Middle segment of a robotic finger, hinged at both ends. Datum: lower pin, middle plane; z along the finger, x toward its back; mm.

- Lower joint: 4 mm pin in two flanged bushes (4 × 6 × 4, flange 8 × 1), flush outside. Knuckle and links between them are 24 wide. Bends 0 to 90°.
- Upper joint at z 51: 4 mm pin held tight; the tip's fork is 20 clear. Bends 0 to 70°.
- Each joint must stop firmly at both ends. The lower neighbour's shoulder lies 6 below its pin. Two horns on its knuckle, x 2 to 5 and 3.8 to 9.7 from the middle plane, reach 6.8 above that pin. The tip's heels reach 6 below the upper pin.
- A torsion spring at each pin: 8 outside, about 7 long, 0.8 wire, with a 10 mm leg into this part.
- Two extension springs, 19 long inside their hooks when free, run from a 3 mm pin behind the back, at x 8.5, z 21, to a like pin in the tip's levers, at x 8.8, z 46.2; other tensions should be possible.
- Behind the straight finger's back a link 5 wide runs in the middle plane, as near as x 5.7 at z 46. The tip's levers, 10 to 15 to each side, reach down to z 43.3.
- A flat lead, 3 × 0.5, passes from end to end.
- 180 N on the front at mid-length; 35 N sideways; in a pinch, 110 N on the fingertip's front, 23 above the upper pin.
- Neighbours are 34 wide, x −8 to 5.
- 120 a year.

Forks, slots and angled spring holes in one small body suit sintered PA12, printed on its side. The bushes' seats and the upper pin's hole are reamed afterwards.

The lower end is a fork 24.6 mm clear. Its legs are 4.7 mm thick, enough for a 4 mm bush with its flange sunk flush. The upper end is a knuckle 19.4 mm wide, with a 7.6 mm gap for the torsion spring. Its hole is 3.92 mm, so it grips the pin.

Heels under the lower pin rest on the neighbour's shoulder and keep the finger straight. The web over the pin rests on the neighbour's horns and shares the load, as the heels' 19 mm² alone would be crushed. A pinch brings 110 × 74 = 8.1 N m to this joint. Heels and horns have 54 mm² together, about 3.7 mm from the pin, so they bear 41 MPa on average even if the links took nothing. PA12 stands about 48 MPa, so neither face may be made smaller. The front edges are cut back so that they meet the neighbours at 90° and 70°. No separate stops are needed.

The body between is solid for the 180 N, apart from a 2 × 6.8 mm slot for the lead, the holes for the springs' legs and a shallow channel in the back. Two ears behind the back hold the 3 mm pin, with three pairs of holes to choose the springs' tension. In the straight finger the springs are stretched by 9.2 mm from the pair at z 21, and by 4.2 mm from that at z 26. At z 31.5 they would hang 1.3 mm slack, so that pair needs shorter springs.

The part in CadQuery (millimetres):

```python
"""Middle phalanx."""

import math
import cadquery as cq

MIDDLE_FLEX, TIP_FLEX = 90, 70
MIDDLE_L = 51
FINGER_W, FRONT, BACK, EDGE_R = 34, -8, 5, 4
LUG_R, SHOULDER, WEB = 5.6, 6, 6.8  # fork lug; from a pin to the shoulder under it and to the web over it
KNUCKLE_W, COIL_GAP = 19.4, 7.6
MIDDLE_FORK = 24.6
EAR_Y, EAR_T, EAR_X = 15.5, 3, 12.4
MIDDLE_ANCHORS = ((8.5, 21), (8.5, 26), (8.5, 31.5))
MAIN_PIN = 4
LINK_PIN = 3
NYLON_GRIP, BUSH_GRIP, LEAD_IN = 0.08, 0.04, 0.4  # seats in nylon are so much under size, for a pin and for a bush
BUSH_D = 6
BUSH_FLANGE = 8
BUSH_FLANGE_T = 1
FLANGE_PLAY = 0.2
COIL_R = 3.6
COIL_WIRE = 0.8
COIL_PITCH = 0.85
COIL_TURNS = 7
COIL_LEG = 10
COIL_SPLAY = 25
COIL_WRAP = 360 * COIL_TURNS + 2 * COIL_SPLAY
RIBBON_SLOT, RIBBON_X = (2, 6.8), -4.2  # in each web, and on through the phalanx
BACK_CHANNEL = (9, 0.6)


def slab(x, y, z):
    """A box between two values on each axis."""
    size = (x[1] - x[0], y[1] - y[0], z[1] - z[0])
    return cq.Workplane("XY").box(*size, centered=False).translate((x[0], y[0], z[0]))


def turned(z, end):
    """A piece revolved about a pin's axis from corners (radius, y), the same at both ends."""
    profile = [(r, -y) for r, y in reversed(end)] + list(end)
    return cq.Workplane("XY", origin=(0, 0, z)).polyline(profile).close().revolve(360, (0, 0, 0), (0, 1, 0))


def bush_seats(width, d):
    """Along y through a whole width: the seat of two bushes, with their flanges' recesses and lead-ins."""
    half, floor, seat, flange = width / 2, width / 2 - BUSH_FLANGE_T, d / 2, (BUSH_FLANGE + FLANGE_PLAY) / 2
    return turned(0, ((seat, floor - 0.3), (seat + 0.3, floor), (flange, floor), (flange, half), (0, half)))


def pin_hole(z, inner, outer, pin=MAIN_PIN):
    """A hole that grips a pin in two walls between these half widths, with a lead-in at each face."""
    r = (pin - NYLON_GRIP) / 2
    return turned(z, ((r + LEAD_IN, inner), (r, inner + LEAD_IN), (r, outer - LEAD_IN), (r + LEAD_IN, outer), (0, outer)))


def stop_rise(flex):
    """How far from a pin the front edges of two phalanges meet."""
    return SHOULDER * math.tan(math.radians(flex / 2))


def leg_hole(z, way):
    """For a torsion spring's leg, which presses on the hole's back wall."""
    splay = math.radians(COIL_SPLAY)
    out = cq.Vector(math.cos(splay), 0, way * math.sin(splay))
    along = cq.Vector(-math.sin(splay), 0, way * math.cos(splay))
    start = cq.Vector(0, -way * COIL_PITCH * COIL_WRAP / 720, z) + out * (COIL_R + COIL_WIRE / 2 - 0.75)
    return cq.Workplane(cq.Plane(start, (0, 1, 0), along)).circle(1.5 / 2).extrude(COIL_LEG + 0.8)


top, lower_rise, rise = MIDDLE_L - SHOULDER, stop_rise(MIDDLE_FLEX), stop_rise(TIP_FLEX)

finger_section = (
    cq.Workplane("XY")
    .box(BACK - FRONT, FINGER_W, MIDDLE_L + 20, centered=(False, True, False))
    .translate((FRONT, 0, -10))
    .edges("|Z and <X").fillet(EDGE_R)
    .edges("|Z and >X").fillet(1)
)

# A fork lug goes from its front stop round to its heel, which rests on the shoulder under it
body = (
    cq.Workplane("XZ")
    .moveTo(-SHOULDER, lower_rise)
    .lineTo(-LUG_R, 0)
    .threePointArc((-LUG_R * math.sqrt(0.5), -LUG_R * math.sqrt(0.5)), (0, -LUG_R))
    .lineTo(BACK - 2, -SHOULDER)
    .lineTo(BACK, -SHOULDER)
    .lineTo(BACK, top)
    .lineTo(-SHOULDER * math.tan(math.radians(45 - TIP_FLEX / 2)) - 0.5, top)
    .lineTo(-SHOULDER, MIDDLE_L - rise)
    .spline(
        [(FRONT + 0.5, MIDDLE_L - 15), (FRONT + 0.1, 23), (-SHOULDER, lower_rise)],
        includeCurrent=True,
    )
    .close()
    .extrude(FINGER_W / 2, both=True)
    .intersect(finger_section)
)

knuckle = (
    cq.Workplane("XZ", origin=(0, 0, MIDDLE_L))
    .circle(BACK)
    .extrude(KNUCKLE_W / 2, both=True)
    .union(slab((-BACK, BACK), (-KNUCKLE_W / 2, KNUCKLE_W / 2), (top - 1, MIDDLE_L)))
)

ear = (
    cq.Workplane("XZ", origin=(0, EAR_Y, 0))
    .polyline([(BACK - 1, 11), (EAR_X, 17), (EAR_X, 42.4), (BACK - 1, 43)])
    .close()
    .extrude(EAR_T)
    .edges("|Y and >X").fillet(2.5)
)

anchor_holes = (
    cq.Workplane("XZ")
    .pushPoints(MIDDLE_ANCHORS)
    .circle((LINK_PIN - NYLON_GRIP) / 2)
    .extrude(20, both=True)
)

coil_room = (
    cq.Workplane("XZ", origin=(0, 0, MIDDLE_L))
    .circle(WEB)
    .extrude(COIL_GAP / 2, both=True)
)

# Room for the knuckle under the fork
fork_room = (
    cq.Workplane("XZ")
    .polyline([(-10, -10), (BACK + 1, -10), (BACK + 1, WEB), (-4, WEB), (-10, WEB + 4)])
    .close()
    .extrude(MIDDLE_FORK / 2, both=True)
)

thick, ribbon_w = RIBBON_SLOT
ribbon_slot = slab((RIBBON_X - thick / 2, RIBBON_X + thick / 2), (-ribbon_w / 2, ribbon_w / 2), (0, MIDDLE_L))

channel_w, deep = BACK_CHANNEL
back_channel = slab((BACK - deep, BACK + 1), (-channel_w / 2, channel_w / 2), (0, MIDDLE_L - 5))

middle = (
    body
    .union(knuckle)
    .union(ear)
    .union(ear.mirror("XZ"))
    .cut(anchor_holes)
    .cut(coil_room)
    .cut(slab((-10, 10), (-COIL_GAP / 2, COIL_GAP / 2), (top, MIDDLE_L)))
    .cut(pin_hole(MIDDLE_L, COIL_GAP / 2, KNUCKLE_W / 2))
    .cut(leg_hole(MIDDLE_L, -1))
    .cut(fork_room)
    .cut(bush_seats(FINGER_W, BUSH_D - BUSH_GRIP))
    .cut(leg_hole(0, 1))
    .cut(ribbon_slot)
    .cut(back_channel)
)

result = middle
```
